A greeting robot stands inside the open back of its lighter bin, and needs a floor there. Heights are from the desk, y runs to the back.

At z = 132 the hull's inner wall is an ellipse with half axes 155.4 and 208 mm about y = 12. Four pillars, 14 mm across, end at z = 127.5 at (±55, 52) and (±55, 82). M3 screws come up through them into the robot's soles, which stand at z = 130. The soles' outline is two ellipses of 96 x 108 mm centred at (±51, 70), joined by a circle of 92 mm at (0, 80).

In front, a 2.5 mm bulkhead leaning 14° ends at z = 128.8 with its front face at y = 4.6. It must be held at the top, and its edge hidden. Hands reach past there for lighters.

The robot weighs 0.85 kg, and its keys are pressed with 5 N. Make 5,000 a year.

This is a 2.5 mm plate of injection-moulded ABS, cut to the hull's ellipse with about 0.2 mm of play.

The feet stand in a recess 2 mm deep with 1 mm of room all round, which hides the joint. Under it the floor steps down to keep its 2.5 mm and rests on the pillars. The screws therefore clamp the floor between pillar and sole, and the robot's weight doesn't bend the plate. Sockets 3 mm deep, with 0.2 mm of play, centre it on the pillars.

The front edge rolls over at a 4 mm radius into a lip 9 mm deep. That is kind to a hand going in and covers the bulkhead's top. A 3 mm rib behind catches the bulkhead against the lip.

A square lower front edge would stand 4.2 mm proud of the leaning bulkhead, and a hand coming up with a lighter would scrape on it. The lip's is therefore rounded to 1 mm. The mould parts at the top of this round, where no flash may be left.

Outside the pillars the plate is stiffened by three ribs, 8 mm deep: two along it at x = ±110 and one across at y = 150.

The model, in CadQuery:

```python
"""Deck."""

import math
import cadquery as cq

BIN_WALL = 2.5
DRAFT, RIB_DRAFT = 1, 0.6
RIB = 1.3  # at its tip
BIG_CLEAR = 3.3
HULL_HALF = (165, 220, 112)
HULL_Y = 12
HULL_Z = 100
PILLAR = 14
DECK_Z, DECK_Y, DECK_LIP, DECK_EDGE = 132, 2, 9, 4
DECK_LIP_EDGE = 1  # radius under the lip's front, where a hand comes up
DECK_RIBS_X, DECK_RIBS_Y, DECK_RIB_H = (-110, 110), (30, 150), 8
BULKHEAD_LEAN = 14
FIGURE_Y, FIGURE_Z = 80, 130
FOOT_HALF, FOOT_X, FOOT_Y = (48, 54, 37), 51, -10
DRUM_R = 46
INSERTS = [(s * 55, y) for s in (-1, 1) for y in (-28, 2)]


def tan(angle):
    return math.tan(math.radians(angle))


def peg(root, tip, d, draft=RIB_DRAFT):
    """A round post or core pin, d across at its tip."""
    root = cq.Vector(root)
    way = cq.Vector(tip) - root
    if draft:
        return cq.Solid.makeCone(d / 2 + way.Length * tan(draft), d / 2, way.Length, root, way)
    return cq.Solid.makeCylinder(d / 2, way.Length, root, way)


def fin(root, tip, wide, high, draft=RIB_DRAFT):
    """A rib hanging from its root, wide along x and high along y at its tip."""
    length = root[2] - tip[2]
    grow = 2 * length * tan(draft)
    return (
        cq.Workplane(origin=tip)
        .rect(wide, high)
        .workplane(offset=length)
        .rect(wide + grow, high + grow)
        .loft(ruled=True)
    )


DECK_UNDER = DECK_Z - BIN_WALL
PILLARS = [(x, y + FIGURE_Y) for x, y in INSERTS]
PILLAR_TOP = FIGURE_Z - BIN_WALL
BULKHEAD_Y = DECK_Y + BIN_WALL + 0.1


def footprint(grow):
    """The outline of both feet and the drum between them."""
    return (
        cq.Sketch()
        .push([(-FOOT_X, FOOT_Y), (FOOT_X, FOOT_Y)])
        .ellipse(FOOT_HALF[0] + grow, FOOT_HALF[1] + grow)
        .reset()
        .circle(DRUM_R + grow)
        .clean()
    )


shrink = math.sqrt(1 - ((DECK_Z - HULL_Z) / (HULL_HALF[2] - BIN_WALL)) ** 2)
half = [(h - BIN_WALL) * shrink - 0.2 for h in HULL_HALF[:2]]

# plate with its rolled front lip
low, lean = DECK_Z - DECK_LIP, DECK_LIP * tan(DRAFT)
part = (
    cq.Workplane("YZ", origin=(-170, 0, 0))
    .polyline([
        (DECK_Y - lean, low),
        (DECK_Y, DECK_Z),
        (250, DECK_Z),
        (250, DECK_UNDER),
        (DECK_Y + BIN_WALL, DECK_UNDER),
        (DECK_Y + BIN_WALL - lean, low),
    ])
    .close()
    .extrude(340)
)
part = part.edges("|X").edges(">Z").edges("<Y").fillet(DECK_EDGE)
part = part.edges("|X").edges("<Y").fillet(DECK_LIP_EDGE)  # the draft makes the lip's lower corner the foremost

hull = (
    cq.Workplane(origin=(0, HULL_Y, DECK_Z - DECK_LIP - 1))
    .ellipse(half[0] + 0.2, half[1] + 0.2)
    .workplane(offset=DECK_LIP + 2)
    .ellipse(half[0], half[1])
    .loft(ruled=True)
)
part = part.intersect(hull)

tray = cq.Workplane(origin=(0, FIGURE_Y, PILLAR_TOP)).placeSketch(footprint(1 + BIN_WALL)).extrude(DECK_UNDER - PILLAR_TOP)
recess = cq.Workplane(origin=(0, FIGURE_Y, FIGURE_Z)).placeSketch(footprint(1)).extrude(DECK_Z - FIGURE_Z)
part = part.union(tray).cut(recess)

for x in DECK_RIBS_X:
    y = sum(DECK_RIBS_Y) / 2
    part = part.union(fin((x, y, DECK_UNDER), (x, y, DECK_UNDER - DECK_RIB_H), RIB, DECK_RIBS_Y[1] - DECK_RIBS_Y[0]))
part = part.union(fin((0, DECK_RIBS_Y[1], DECK_UNDER), (0, DECK_RIBS_Y[1], DECK_UNDER - DECK_RIB_H), 2 * DECK_RIBS_X[1] + 4, RIB))
catch = BULKHEAD_Y + BIN_WALL + 3 * tan(BULKHEAD_LEAN) + RIB / 2
part = part.union(fin((0, catch, DECK_UNDER), (0, catch, DECK_UNDER - 3), 44, RIB))  # holds the bulkhead against the lip

for x, y in PILLARS:  # sockets for the pillars
    part = (
        part.union(cq.Workplane(obj=peg((x, y, PILLAR_TOP), (x, y, PILLAR_TOP - 3), PILLAR + 3.2)))
        .cut(cq.Workplane(obj=peg((x, y, PILLAR_TOP - 3), (x, y, PILLAR_TOP), PILLAR + 0.2, 2)))
        .cut(cq.Workplane(obj=peg((x, y, PILLAR_TOP - 1), (x, y, DECK_Z), BIG_CLEAR, 0)))
    )

result = part
```
